- This is the body of a spring cylinder that helps a robot's shoulder. It rocks about 17° each way on two fixed pins.
- Datum: the pins' axis, with the rod leaving forward.
- Pins: 60 mm, in bronze bushes 65 outside and 40 long. The ears that carry them stand 540 apart inside.
- Springs: the outer one measures 400 across. It is pushed by a 410 mm piston, whose rear face comes back to 650 behind the datum; rod end and nut (65 across flats) reach 690.
- Front head: seats 85 ahead of the datum, with a 423.9 mm register 8 long and sixteen M12 screws on a 458 mm circle.
- Force: 20 to 48 kN, from the head to the pins, at every swing of the arm.
- The piston must be held from behind during assembly.
- Workshop air, IP54; 60 needed yearly.

A tube with two side bosses and a flange is a natural casting, so I choose ductile iron, sand cast. The bore is 416, which leaves the piston 3 mm and the spring 8 mm all round. The 22 mm wall is ample: 48 kN over the ring is under 2 MPa.

The bosses are 140 across and end 265 from the middle, 5 mm short of each ear. Their 65 mm bores take the bushes, where 24 kN on 60 × 40 makes 10 MPa. The front flange, 492 across, is faced and bored 424 for the head's register. Each of its screws carries 3 kN.

The rear wall has a 190 mm opening. The rod's nut passes it, and a jack screw can hold the piston through it; six M8 threads then take a lid. Four 9 mm vents through the rear wall also serve to hold the casting down for machining.

The case weighs about 200 kg, and a sling can slip off its two lifting bosses, 420 behind the pins, as they stand only 22 mm high. So each has an M16 thread 28 deep for an eyebolt; of the 44 mm of iron there, the drill's point leaves 6. Their ends are cast 4 mm long and milled, because the eyebolt's collar is 35 across and a cast end, with its round edge, is flat over only 34. An eyebolt in the upper one and a sling choked round the case, close behind the pins' bosses, lift it level: its weight lies between them, about 320 behind the pins. The pins' bosses themselves are no hold for a sling, as they stand only 35 mm out, and 19 beside the flange.

CAD program (build123d, mm):

```python
"""Balancer case."""

import math
from functools import cache
from typing import NamedTuple
from build123d import *

STOCK = 4  # machining stock on castings
LEAD = 1  # lead-in chamfer of bores and spigots
EDGE_BREAK = 0.5
HEAVY = 0.06
PITCH = {5: 0.8, 6: 1, 8: 1.25, 10: 1.5, 12: 1.75, 16: 2, 20: 2.5}  # ISO 261 coarse threads
VENT = 9  # vents and drains, by which a casting is also held down for machining
LARGEST_REAMER = 25
WAYS = {"x": Vector(1, 0, 0), "y": Vector(0, 1, 0), "z": Vector(0, 0, 1)}


def way(name):
    """The unit vector for "+x", "-y" and so on."""
    return WAYS[name[-1]] * (-1 if name[0] == "-" else 1)


def spot(axis, h, u=0, v=0):
    """The point h along an axis. Across x, (u, v) is (y, z); across y, (x, z); across z, (x, y)."""
    return Vector(*{"x": (h, u, v), "y": (u, h, v), "z": (u, v, h)}[axis[-1]])


def polar(r, angle, at=(0, 0)):
    return at[0] + r * math.cos(math.radians(angle)), at[1] + r * math.sin(math.radians(angle))


def circle_of(count, r, first=None, at=(0, 0)):
    """A bolt circle; it straddles the u axis unless the first angle is given."""
    return [polar(r, (180 / count if first is None else first) + 360 * k / count, at) for k in range(count)]


def outline(corners, place):
    """A sketch through corners (u, v, c): c > 0 rounds the corner, c < 0 chamfers it. place puts (u, v) in space."""
    points, stops = [place(*c[:2]) for c in corners], []
    for k, (p, corner) in enumerate(zip(points, corners)):
        c = corner[2] if len(corner) > 2 else 0
        back, on = (points[k - 1] - p).normalized(), (points[(k + 1) % len(points)] - p).normalized()
        half = math.radians(back.get_angle(on)) / 2
        leg = c / math.tan(half) if c > 0 else -c
        crown = p + (back + on).normalized() * (c / math.sin(half) - c) if c > 0 else None
        stops.append((p + back * leg, crown, p + on * leg))
    edges = []
    for k, (start, crown, end) in enumerate(stops):
        if crown is not None:
            edges.append(Edge.make_three_point_arc(start, crown, end))
        elif (end - start).length > 1e-6:
            edges.append(Edge.make_line(start, end))
        if ((following := stops[(k + 1) % len(stops)][0]) - end).length > 1e-6:
            edges.append(Edge.make_line(end, following))
    return Face(Wire(edges))


def prism(corners, axis, a, b, edge=0, draft=0):
    """An outline extruded from a to b, with rounded edges, or with draft toward b."""
    with BuildPart() as feature:
        sketch = outline(corners, lambda u, v: spot(axis, a, u, v))
        along = way(axis) * math.copysign(1, b - a)
        extrude(sketch if sketch.normal_at().dot(along) > 0 else -sketch, abs(b - a), taper=draft)
        if edge:
            fillet([e for e in feature.edges() if abs((e @ 0 - e @ 1).dot(along)) < 1e-6], edge)
    return feature.part


def lathe(profile, axis="z", at=(0, 0)):
    """A profile of (radius, height, corner) revolved about an axis."""
    sketch = outline(profile, lambda r, h: spot(axis, h, at[0] + r, at[1]))
    return Solid.revolve(sketch, 360, Axis(spot(axis, 0, *at), way(axis)))


def drum(d, axis, a, b, at=(0, 0), edge=0):
    return lathe([(0, a), (d / 2, a, edge), (d / 2, b, edge), (0, b)], axis, at)


def boss(d, axis, a, b, at=(0, 0), edge=0, mode=Mode.ADD):
    add([drum(d, axis, a, b, p, edge) for p in (at if isinstance(at, list) else [at])], mode=mode)


def spin(profile, axis="z", at=(0, 0), mode=Mode.ADD):
    add([lathe(profile, axis, p) for p in (at if isinstance(at, list) else [at])], mode=mode)


class Seat(NamedTuple):
    """A milled round face or bore: its floor lies at h, and its wall rises toward "up"."""

    up: str
    h: float
    d: float
    rise: float = STOCK
    at: list = [(0, 0)]
    hole: float = 0  # the cast opening in its floor
    spigot: float = 0  # a pilot left standing in its middle
    cored: bool = True  # cast with stock; otherwise cut from the solid
    lead: bool = False  # chamfered mouth
    clip: tuple = ()  # the groove of a circlip in its wall: diameter, height over the floor, width


def bore(up, h, d, length, at=[(0, 0)], clip=()):
    """A bore that starts at the face h; where it ends short of the far side, the stock stays as a shoulder."""
    return Seat(up, h - length * (1 if up[0] == "+" else -1), d, length, at, d - 2 * STOCK, lead=True, clip=clip)


def seat_cuts(seat, stock=0):
    """What a seat takes away, or with stock, what its core leaves open."""
    sign, r, core = (1 if seat.up[0] == "+" else -1), seat.d / 2 - stock, seat.spigot / 2 + stock * bool(seat.spigot)
    floor, top = stock * (seat.hole < seat.d - 2 * STOCK), seat.rise + STOCK + 1
    wall = [(r, seat.rise - LEAD), (r + LEAD, seat.rise), (r + LEAD, top)] if seat.lead and not stock else [(r, top)]
    if seat.clip and not stock:
        d, low, wide = seat.clip
        wall = [(r, low), (d / 2, low), (d / 2, low + wide), (r, low + wide), *wall]
    return [lathe([(u, seat.h + sign * v) for u, v in [(core, floor), (r, floor), *wall, (core, top)]], seat.up[-1], p) for p in seat.at]


def machine(seats):
    if seats:
        add([cut for seat in seats for cut in seat_cuts(seat)], mode=Mode.SUBTRACT)


class Holes(NamedTuple):
    """Drilled holes that enter the face h, which looks toward "up"."""

    up: str
    h: float
    at: list
    d: float
    depth: float
    pitch: float = 0  # tapped; d and depth are then the thread's
    fine: bool = False  # reamed, or if large, cored, bored in a jig and honed
    sink: float = 0  # counterbore or spot face: its diameter, and its depth
    sunk: float = 0
    tilt: tuple = (0, 0, 0)  # the face is turned by these angles about the origin
    broken: bool = False  # the mouth is countersunk by the edge break

    def drill(self):
        reamed = self.fine and self.d <= LARGEST_REAMER
        return round(self.d - self.pitch - 0.4 * reamed, 1) if self.pitch or reamed else self.d

    def places(self, lift=0):
        return [Rot(*self.tilt) * Plane(spot(self.up, self.h, *p), z_dir=way(self.up)).offset(lift - self.sunk).location for p in self.at]


def tapped(up, h, at, m, depth, pitch=0, **more):
    return Holes(up, h, at, m, depth, pitch or PITCH[m], **more)


def drill(patterns):
    tools = []
    for holes in patterns:
        r, core, full = holes.d / 2, holes.drill() / 2, holes.depth - 0.5 * holes.fine
        end = holes.depth + 3 * holes.pitch
        plain = [(0, 1), (r + EDGE_BREAK + 1, 1), (r, -EDGE_BREAK)] if holes.broken else [(0, 1), (r, 1)]
        mouth = [(0, 1), (holes.sink / 2, 1), (holes.sink / 2, -holes.sunk), (r, -holes.sunk)] if holes.sink else plain
        thread = [(r, -full), (core, -full)] if core < r else []
        tool = lathe([*mouth, *thread, (core, -end), (0, -end - 0.6 * core)])
        tools += [tool.moved(place) for place in holes.places(holes.sunk)]
    if tools:
        add(tools, mode=Mode.SUBTRACT)


def core_holes(patterns):
    for holes in patterns:
        if holes.fine and holes.d > LARGEST_REAMER:
            inward = -1 if holes.up[0] == "+" else 1
            boss(holes.d - 2 * STOCK, holes.up[1], holes.h - inward, holes.h + inward * holes.depth, holes.at, mode=Mode.SUBTRACT)


SQUEEZE, GROOVE_WIDTH = 0.2, 1.3  # of an O-ring's cord


def cut_groove(groove):
    sign, half = (1 if groove.up[0] == "+" else -1), GROOVE_WIDTH * groove.cord / 2
    span = groove.up[1], groove.h + sign, groove.h - sign * (1 - SQUEEZE) * groove.cord
    add(prism(groove.line(half), *span) - prism(groove.line(-half), *span), mode=Mode.SUBTRACT)


class Bearing(NamedTuple):
    bore: float
    outside: float
    width: float
    taper: bool = False
    proud: float = 0  # how far the inner ring stands out on each side


TRUNNION_BUSH = Bearing(60.06, 65 + HEAVY, 40)
TRUNNION_IN = 270
BALANCER_R, BALANCER_BORE, BALANCER_FRONT, BALANCER_REAR, BALANCER_LID = 230, 416, 85, -690, -715
HEAD_BOLTS, LID_SCREWS = circle_of(16, 229), circle_of(6, 115)
BOSS_FACE = TRUNNION_IN - 5
LIFT_AT, LIFT_FACE = (-420, 0), BALANCER_R + 22  # the lifting bosses, milled and tapped for an eyebolt
BALANCER_VENTS = Holes("-x", BALANCER_REAR, circle_of(4, 160), VENT, 32)
BALANCER_SEATS = [Seat("+x", BALANCER_FRONT, 504, hole=BALANCER_BORE), bore("+x", BALANCER_FRONT, BALANCER_BORE + 8, 14),
                  *(Seat(side, sign * LIFT_FACE, 60, at=[LIFT_AT]) for side, sign in (("+z", 1), ("-z", -1)))]
BALANCER_HOLES = [tapped("+x", BALANCER_FRONT, HEAD_BOLTS, 12, 28), tapped("-x", BALANCER_LID, LID_SCREWS, 8, 16),
                  *(Holes(side, sign * BOSS_FACE, [(0, 0)], TRUNNION_BUSH.outside - HEAVY, 60, fine=True) for side, sign in (("+y", 1), ("-y", -1))),
                  *(tapped(side, sign * LIFT_FACE, [LIFT_AT], 16, 28) for side, sign in (("+z", 1), ("-z", -1)))]


@cache
def balancer_casting():
    r, front = BALANCER_BORE / 2, BALANCER_FRONT + STOCK
    with BuildPart() as case:
        spin([(0, front), (246, front), (246, 25, 10), (BALANCER_R, 0, 30), (BALANCER_R, BALANCER_REAR, 55), (140, BALANCER_REAR, 10), (134, BALANCER_LID), (0, BALANCER_LID)], "x")
        boss(140, "y", -BOSS_FACE, BOSS_FACE, edge=8)
        boss(44, "z", -LIFT_FACE - STOCK, LIFT_FACE + STOCK, LIFT_AT, edge=5)  # lifting bosses
        spin([(0, front + 1), (r, front + 1), (r, BALANCER_REAR + 28, 12), (95, BALANCER_REAR + 28), (95, BALANCER_LID - 1), (0, BALANCER_LID - 1)], "x", mode=Mode.SUBTRACT)
        core_holes(BALANCER_HOLES)
    return case.part


def lift(z):
    return Pos(0, 0, z)


casting = balancer_casting()
seats = BALANCER_SEATS
holes = [BALANCER_VENTS, *BALANCER_HOLES]
grooves = ()

with BuildPart() as piece:
    add(casting)
    machine(seats)
    for groove in grooves:
        cut_groove(groove)
    drill(holes)

result = piece.part
```
